A servo motor behind a robot's elbow turns the forearm through this gear. All distances are from the motor's flange face: its 19 mm shaft, with a 6 × 6 mm key and an M6 thread in the end, runs from a 25 mm shoulder at 6 mm to 45 mm. The driven wheel has 98 teeth of module 2, 20° pressure angle, lying 55 to 71 mm out on an axis 150 mm away. On that same axis another wheel with the same teeth, 199.2 mm across, turns between 31 and 47 mm. The gear enters with its motor through a 110 mm bore and runs in grease, at up to 3,430 rpm and 28.7 N m. A thousand are needed yearly.

The driven wheel lies beyond the end of the motor shaft, and another wheel turns in between. That wheel leaves a radius of 150 − 99.6 = 50.4 mm round this shaft, too little for the gear's own teeth. So the teeth sit at the far end of a slim hub: 16 mm of teeth, 65 mm overall, with a hub of 36 mm. On the way in they slide between the other wheel's teeth.

The tooth count is 2 × 150 / 2 − 98 = 52. With tips of 0.8 modules the gear measures 107.2 mm and passes the 110 mm bore with 1.4 mm all round.

The shaft fills 39 mm of the bore, and a long M6 screw with a washer on the outer face draws the gear against the shoulder.

Pitch-line speed is 19 m/s, so the 16MnCr5 blank is hobbed, case-hardened and ground on flanks and bore.

The part in build123d (millimetres):

```python
"""Roll pinion. z = 0 is its toothed end, 71 mm out from the motor's flange face; z runs back toward the motor."""

import math
from collections import namedtuple
from build123d import *

Z = Vector(0, 0, 1)
UP = (Align.CENTER, Align.CENTER, Align.MIN)
Key = namedtuple("Key", "width height in_shaft in_hub")
KEY = {19: Key(6, 6, 3.5, 2.8), 35: Key(10, 8, 5, 3.3), 40: Key(8, 7, 4, 3.3)}  # DIN 6885
LEAD = 0.5
Gear = namedtuple("Gear", "module teeth width length hub bore")  # teeth from z = 0, hub on to `length`
ROLL_PINION = Gear(2, 52, 16, 65, 36, 19)
PRESSURE_ANGLE = 20
ADDENDUM = 0.8  # modules; stub teeth, whose tips clear the step that grinding leaves at the foot of the mating flank
BACKLASH = 0.1


def polar(radius, angle, centre=(0, 0)):
    return centre[0] + radius * math.cos(math.radians(angle)), centre[1] + radius * math.sin(math.radians(angle))


def outline(points):
    """A face through (x, y) or (x, y, corner radius)."""
    if sum(a[0] * b[1] - b[0] * a[1] for a, b in zip(points, points[1:] + points[:1])) < 0:
        points = points[::-1]
    with BuildSketch() as sketch:
        Polygon(*[p[:2] for p in points], align=None)
        for x, y, radius in (p for p in points if len(p) > 2):
            fillet(sketch.vertices().sort_by_distance((x, y, 0))[0], radius)
    return sketch.face()


def turned(profile, at=Plane.XY):
    """The solid of a (radius, z) or (radius, z, corner radius) profile about the plane's normal."""
    return at.location * Solid.revolve(Plane.XZ * outline(list(profile)), 360, Axis.Z)


def stepped(*steps, lead=LEAD):
    """(radius, z) along rising z through (diameter, from, to), its two ends chamfered; a negative lead suits a bore."""
    line = [p for d, z0, z1 in steps for p in ((d / 2, z0), (d / 2, z1))]
    (r0, z0), (r1, z1) = line[0], line[-1]
    return [(r0 - lead, z0), (r0, z0 + abs(lead)), *line[1:-1], (r1, z1 - abs(lead)), (r1 - lead, z1)] if lead else line


class Round(namedtuple("Round", "outside inside grooves", defaults=((), ()))):
    """A turned piece: its outside and its bore as (radius, z), and circlip grooves as (seat, groove diameter, from, to)."""

    def section(self):
        inside = self.inside or [(0, self.outside[0][1]), (0, self.outside[-1][1])]
        with BuildSketch() as half:
            add(outline([*self.outside, *inside[::-1]]))
            for seat, groove, z0, z1 in self.grooves:
                with Locations((seat / 2, (z0 + z1) / 2)):
                    Rectangle(abs(seat - groove), z1 - z0, mode=Mode.SUBTRACT)
        return Plane.XZ * half.face()


def cuts(features):
    return [solid for feature in features.values() for solid in feature.solids()]


def keyway(d, length):
    """The room for a key in a hub, toward +X."""
    key = KEY[d]
    return Solid.make_box(d / 2 + key.in_hub, key.width, length + 2, Plane((0, -key.width / 2, -1)))


def half_tooth(module, teeth, radius, backlash=BACKLASH):
    """Half the angle that an involute tooth takes at this radius."""
    pitch = module * teeth / 2
    involute = lambda r: math.tan(a := math.acos(min(pitch * math.cos(math.radians(PRESSURE_ANGLE)) / r, 1))) - a
    return math.degrees((math.pi * module - backlash) / 4 / pitch + involute(pitch) - involute(radius))


def toothed(gear):
    """A spur gear's outline, with a tooth on +X."""
    pitch = gear.module * gear.teeth / 2
    radii = (pitch - 1.25 * gear.module, pitch, pitch + ADDENDUM * gear.module)
    flank = lambda k, way: [polar(r, k * 360 / gear.teeth + way * half_tooth(gear.module, gear.teeth, r)) for r in radii]
    edges = []
    for k in range(gear.teeth):
        rise, fall = flank(k, -1), flank(k, 1)[::-1]
        edges += [Edge.make_three_point_arc(*rise), Edge.make_line(rise[-1], fall[0]), Edge.make_three_point_arc(*fall), Edge.make_line(fall[-1], flank(k + 1, -1)[0])]
    return Face(Wire(edges))


def bored(*steps):
    return stepped(*steps, lead=-LEAD)


def gear_blank(gear, *inside):
    hub = [(gear.hub, gear.width, gear.length)] if gear.hub else []
    return Round(stepped((gear.module * (gear.teeth + 2 * ADDENDUM), 0, gear.width), *hub, lead=0), bored(*inside or [(gear.bore, 0, gear.length)]))


gear = ROLL_PINION
blank = None
features = None

with BuildPart() as piece:
    extrude(toothed(gear), gear.width, dir=Z)
    if gear.hub:
        Cylinder(gear.hub / 2, gear.length, align=UP)
    add(turned([(0, 0), *(blank or gear_blank(gear)).inside, (0, gear.length)]), mode=Mode.SUBTRACT)
    if not blank:
        add(keyway(gear.bore, gear.length), mode=Mode.SUBTRACT)
    if features:
        add(cuts(features), mode=Mode.SUBTRACT)

result = piece.part
```
